A mobile robot reaches far forward over its nose, and needs at least 110 kg of dead weight as far back as it will go. The weight hangs under the vehicle's 25 thick steel floor plate, whose underside is 145 above the floor. With x counted rearward from the arm's axis, the plate offers four M16 threads at x 920 and 1,270, y ±185. Two more M16 threads go through it at x 1,300, y ±205; they take lifting eye bolts from above, with shanks 27 long. Axle bearings stand at y ±232, and the rear bumper's inner face is at x 1,342. On ramps the tail dips, so nothing may hang lower than 45 above the floor, screw heads included. It sees dust and the odd splash; 20 are needed a year.

Plain steel plate is dense enough here: 450 × 450 × 80 gives 126 kg, so there is no case for lead. The block is flame cut from 80 mm S235, drilled and painted. A casting would need a pattern for a shape that has no features.

The width of 450 leaves 7 to the axle bearings on each side. The rear edge lies at x 1,320, 22 short of the bumper, which puts the centre of mass at x 1,095. The underside is 65 above the floor, and the 16 high heads of the M16 screws come down to 49.

Four plain 17.5 holes take the screws. Each carries about 310 N at rest, far below what an M16 holds. The corners have a radius of 30.

Two blind holes in the top, 20 wide and 10 deep, lie under the lifting threads at x 1,300, y ±205. A plain top would close these threads from below: an eye bolt's 27 long shank would meet it after 25, so the collar would stay 2 off the plate and a slanting pull could bend the shank. The holes leave 8 free below each shank and almost 6 of steel to the rounded corner.

The model, in build123d:

```python
"""Ballast. x runs rearward from the arm's axis; z = 0 is the underside of the floor plate, 145 above the floor."""

import math
from build123d import *

X, Y, Z = Vector(1, 0, 0), Vector(0, 1, 0), Vector(0, 0, 1)
CUT = Mode.SUBTRACT


def grid(firsts, seconds):
    return [(a, b) for a in firsts for b in seconds]


def both(size, middle=0):
    return middle - size, middle + size


CLEAR = {3: 3.4, 4: 4.5, 5: 5.5, 6: 6.6, 8: 9, 10: 11, 12: 13.5, 16: 17.5}
SPOT = {4: 8, 5: 10, 6: 11, 8: 15, 10: 18, 12: 20, 16: 26}
BALLAST_X, BALLAST_Y, BALLAST_T = (870, 1320), 225, 80
BALLAST_BOLTS = grid((920, 1270), both(185))
REAR_LIFTING_HOLES = grid([1300], both(205))  # in the floor plate; the shanks of their eye bolts come 2 through it


def spot(way, at, point):
    p, q = point[:2]
    return Vector(at, p, q) if way.X else Vector(p, at, q) if way.Y else Vector(p, q, at)


def across(axis, at=0):
    return Plane.YZ.offset(at) if axis.X else Plane.XZ.offset(-at) if axis.Y else Plane.XY.offset(at)


def frame(origin, z=Z, x=None):
    return Location(Plane(origin, x_dir=x or (Y if abs(Vector(z).X) > 0.9 else X), z_dir=z))


def outline(points):
    """A face through corners (p, q) or (p, q, radius)."""
    edges, turns = [], []
    for before, corner, after in zip([points[-1], *points], points, [*points[1:], points[0]]):
        here = Vector(*corner[:2])
        back, on = (Vector(*before[:2]) - here).normalized(), (Vector(*after[:2]) - here).normalized()
        radius, half = corner[2] if len(corner) > 2 else 0, math.radians(back.get_angle(on)) / 2
        reach = radius / math.tan(half)
        turns.append((here + back * reach, radius and here + (back + on).normalized() * (radius / math.sin(half) - radius), here + on * reach))
    for (start, middle, end), following in zip(turns, [*turns[1:], turns[0]]):
        if (end - start).length > 1e-6:
            edges.append(Edge.make_three_point_arc(start, middle, end))
        if (following[0] - end).length > 1e-6:
            edges.append(Edge.make_line(end, following[0]))
    return Face(Wire(edges))


def oblong(first, second, radius=0):
    (a, b), (c, d) = first, second
    return [(a, c, radius), (b, c, radius), (b, d, radius), (a, d, radius)]


def prism(axis, span, *outlines, mode=Mode.ADD, taper=0):
    way = axis * math.copysign(1, span[1] - span[0])
    extrude([across(axis, span[0]) * outline(o) for o in outlines], abs(span[1] - span[0]), dir=way, taper=taper, mode=mode)


def block(xs, ys, zs, radius=0, mode=Mode.ADD):
    prism(Z, zs, oblong(xs, ys, radius), mode=mode)


def boss(way, at, points, d, length, mode=Mode.ADD, draft=0):
    with Locations(*[frame(spot(way, at, p), way) for p in points]):
        foot = (Align.CENTER, Align.CENTER, Align.MIN)
        if draft:
            Cone(d / 2, d / 2 - length * math.tan(math.radians(draft)), length, align=foot, mode=mode)
        else:
            Cylinder(d / 2, length, align=foot, mode=mode)


def drill(way, at, points, d, depth):
    boss(way, at, points, d, depth, CUT)


def clear(way, at, points, size, depth, sunk=0):
    """Clearance holes for screws, counterbored if the heads are sunk."""
    drill(way, at, points, CLEAR[size], depth)
    if sunk:
        drill(way, at, points, SPOT[size], sunk)


with BuildPart() as ballast:
    block(BALLAST_X, both(BALLAST_Y), (-BALLAST_T, 0), 30)
    clear(-Z, 0, BALLAST_BOLTS, 16, BALLAST_T)
    drill(-Z, 0, REAR_LIFTING_HOLES, 20, 10)

result = ballast.part
```
